The head of a waitress-shaped robot needs a hollow shell with simple ears, painted white. Dimensions are from the middle of its ball.

A dark visor, 2.3 mm thick, must lie flush in the front. Its outer surface is a sphere of 122 mm radius, and its outline is 202 x 128 mm, centred 5 mm below the middle, with 20 mm corners. Its sides are bowed outward, by 4 mm above and below and by 12 mm at left and right. It is held by 0.15 mm tape. Behind it sits a block of electronics 116 mm wide, from 28 mm below to 51 mm above the middle, which must come out with the visor.

The head stands on a flat neck 96 mm in diameter, 128 mm below the middle. Three M5 studs on a 30 mm radius clamp it from a ring inside, 78 mm in diameter. Cables pass through a 40 mm hole in the centre. It bears only its own parts and an occasional push. 300 a year, in humid rooms.

A closed ball with ears and a neck can't be drawn off a core, and 300 a year don't pay for a complex injection tool. Rotational moulding makes the hollow shape in one piece. The material is PA6 with a 4 mm wall, and the openings are routed afterwards.

Powder has to flow into every corner, so ball, ears and neck are rounded: 36 mm where the ears leave the ball, 8 mm round their rims and 12 mm at the neck. The lip of the visor's recess has a radius of 1.5 mm, since powder wouldn't fill a sharp one.

The visor's bed is a sphere of 122 - 2.3 - 1.1 = 118.6 mm radius. That leaves 3.4 mm for visor and tape. Seen from the front, the gap round the edge is 1 mm at the bed. The recess's sides point at the middle of the ball, so towards the surface the gap opens to 60 x 122 / 118.6 - 59 = 2.7 mm at the top and 102 x 122 / 118.6 - 101 = 3.9 mm at the sides, where the slope makes it over 7 mm across. The lip's radius adds 1.5 mm along the surface, which makes it nearly 9 mm across at the sides.

In humid rooms PA6 grows by about 1.3 %, which is 101 x 0.013 = 1.3 mm at each end of the visor. Tape follows about three times its own thickness in shear. The brief's 0.15 mm tape would follow only 0.45 mm, so the visor is held by 1.1 mm foam tape, which follows 3.3 mm. The lead engineer is asked to change the tape in the brief to match.

The face opening is 128 x 108 mm. It passes the electronics and the clamping ring, and still leaves a bonding land of at least 5 mm above and below the opening and 30 mm at the sides. The base has 5.5 mm holes for the studs.

The model, in CadQuery:

```python
"""Head."""

import math
import cadquery as cq

CLEAR = {3: 3.4, 4: 4.5, 5: 5.5, 6: 6.6, 8: 9}  # clearance holes
WALL = 4
NECK_D = 96
NECK_R = 6
NECK_HOLE = 40
NECK_SCREWS_R = 30
HEAD_R, EAR_R, EAR_X, EAR_BLEND, HEAD_FLAT, NECK_BLEND = 122, 46, 104, 36, 128, 12
EAR_CAP_R, EAR_CAP_X, EAR_CAP_BACK, EAR_RIM_R, EAR_STEP_R = 52, 99, 109, 8, 5  # each ear's dome ends in a rounded rim, a step above the blend
VISOR_W, VISOR_CORNER_W, VISOR_H, VISOR_BOW, VISOR_Z, VISOR_CORNER_R, VISOR_T = 202, 178, 128, 4, -5, 20, 2.3
VISOR_R, VISOR_GAP, TAPE_T, LIP_R = HEAD_R - VISOR_T, 1, 1.1, 1.5  # foam tape, which follows the shell's growth
FACE_OPENING, FACE_OPENING_Z = (128, 108, 12), -2


def visor_outline(grown=0):
    """The visor from the front: bowed a little above and below, and more at the sides."""
    x, corner, z = VISOR_W / 2 + grown, VISOR_CORNER_W / 2 + grown, VISOR_H / 2 - VISOR_BOW + grown
    low, high = VISOR_Z - z, VISOR_Z + z
    return (
        cq.Sketch()
        .arc((corner, low), (x, VISOR_Z), (corner, high))
        .arc((corner, high), (0, high + VISOR_BOW), (-corner, high))
        .arc((-corner, high), (-x, VISOR_Z), (-corner, low))
        .arc((-corner, low), (0, low - VISOR_BOW), (corner, low))
        .assemble()
        .vertices()
        .fillet(VISOR_CORNER_R + grown)
        .reset()
    )


def arc_centre(a, from_a, b, from_b):
    """The point at the given distances from a and b, to the left of the line from a to b."""
    line = b - a
    u = line.normalized()
    along = (from_a**2 - from_b**2 + line.Length**2) / (2 * line.Length)
    return a + u * along + cq.Vector(-u.y, u.x) * math.sqrt(from_a**2 - along**2)


def head_profile(wall=0):
    """Half the head and its ears, to be turned about X."""
    cap = cq.Vector(EAR_CAP_X, 0)
    blend = arc_centre(cq.Vector(0, 0), HEAD_R + EAR_BLEND, cq.Vector(EAR_X, 0), EAR_R + EAR_BLEND)
    rim_x = EAR_CAP_BACK + EAR_RIM_R
    rim = cq.Vector(rim_x, math.sqrt((EAR_CAP_R - EAR_RIM_R) ** 2 - (rim_x - EAR_CAP_X) ** 2))
    step = arc_centre(rim, EAR_RIM_R + EAR_STEP_R, blend, EAR_BLEND - EAR_STEP_R)

    cap_dir = (rim - cap).normalized()
    cap_mid = cap + (cap_dir + cq.Vector(1, 0)).normalized() * (EAR_CAP_R - wall)
    points = [
        rim + cap_dir * (EAR_RIM_R - wall),
        rim + (step - rim).normalized() * (EAR_RIM_R - wall),
        blend + (step - blend).normalized() * (EAR_BLEND + wall),
        blend.normalized() * (HEAD_R - wall),
    ]
    end = EAR_CAP_X + EAR_CAP_R - wall

    profile = cq.Workplane("XY").moveTo(end, 0).threePointArc(cap_mid, points[0])
    for p in points[1:]:
        profile = profile.tangentArcPoint((p.x, p.y), relative=False)
    for p in reversed(points):
        profile = profile.tangentArcPoint((-p.x, p.y), relative=False)
    return profile.tangentArcPoint((-end, 0), relative=False).close()


def head_body(wall=0):
    """The head as it leaves the mould, or the room inside it."""
    bed = (
        cq.Workplane("XY")
        .sphere(VISOR_R - TAPE_T)
        .rotate((0, 0, 0), (0, 0, 1), 90)
        .intersect(cq.Workplane("XZ").placeSketch(visor_outline(VISOR_GAP)).extrude(HEAD_R))
    )
    recess = bed.faces("%SPHERE").val().thicken(3 * VISOR_T)
    if wall:
        shells = cq.Workplane(obj=recess).shell(wall).shells().vals()
        recess = cq.Solid.makeSolid(max(shells, key=lambda s: s.Area()))

    neck = (
        cq.Workplane("XY", origin=(0, 0, wall - HEAD_FLAT))
        .circle(NECK_D / 2 - wall)
        .extrude(HEAD_FLAT / 2)
    )
    body = (
        head_profile(wall)
        .revolve(360, (0, 0, 0), (1, 0, 0))
        .union(neck)
        # the ball blends into the neck
        .edges(cq.selectors.NearestToPointSelector((0, 0, 12 - HEAD_R)))
        .fillet(NECK_BLEND + wall)
        .edges("<Z")
        .fillet(NECK_R - wall)
        .cut(recess)
    )
    if not wall:  # the recess's lip, which powder must fill
        body = (
            body.edges()
            .filter(lambda e: e.positionAt(0.5).Length > HEAD_R - 0.1 and e.distance(recess) < 0.1)
            .fillet(LIP_R)
        )
    return body


def head_holes():
    bottom = cq.Workplane("XY", origin=(0, 0, -HEAD_FLAT - 2))
    neck_hole = bottom.circle(NECK_HOLE / 2).extrude(WALL + 6)
    neck_screws = bottom.polarArray(NECK_SCREWS_R, 90, 360, 3).circle(CLEAR[5] / 2).extrude(WALL + 6)
    return neck_hole, neck_screws


opening_w, opening_h, opening_r = FACE_OPENING
face_opening = (
    cq.Workplane("XZ", origin=(0, 0, FACE_OPENING_Z))
    .rect(opening_w, opening_h)
    .extrude(HEAD_R + 10)
    .edges("|Y")
    .fillet(opening_r)
)

part = head_body().cut(head_body(WALL)).cut(face_opening)
for hole in head_holes():
    part = part.cut(hole)

result = part
```
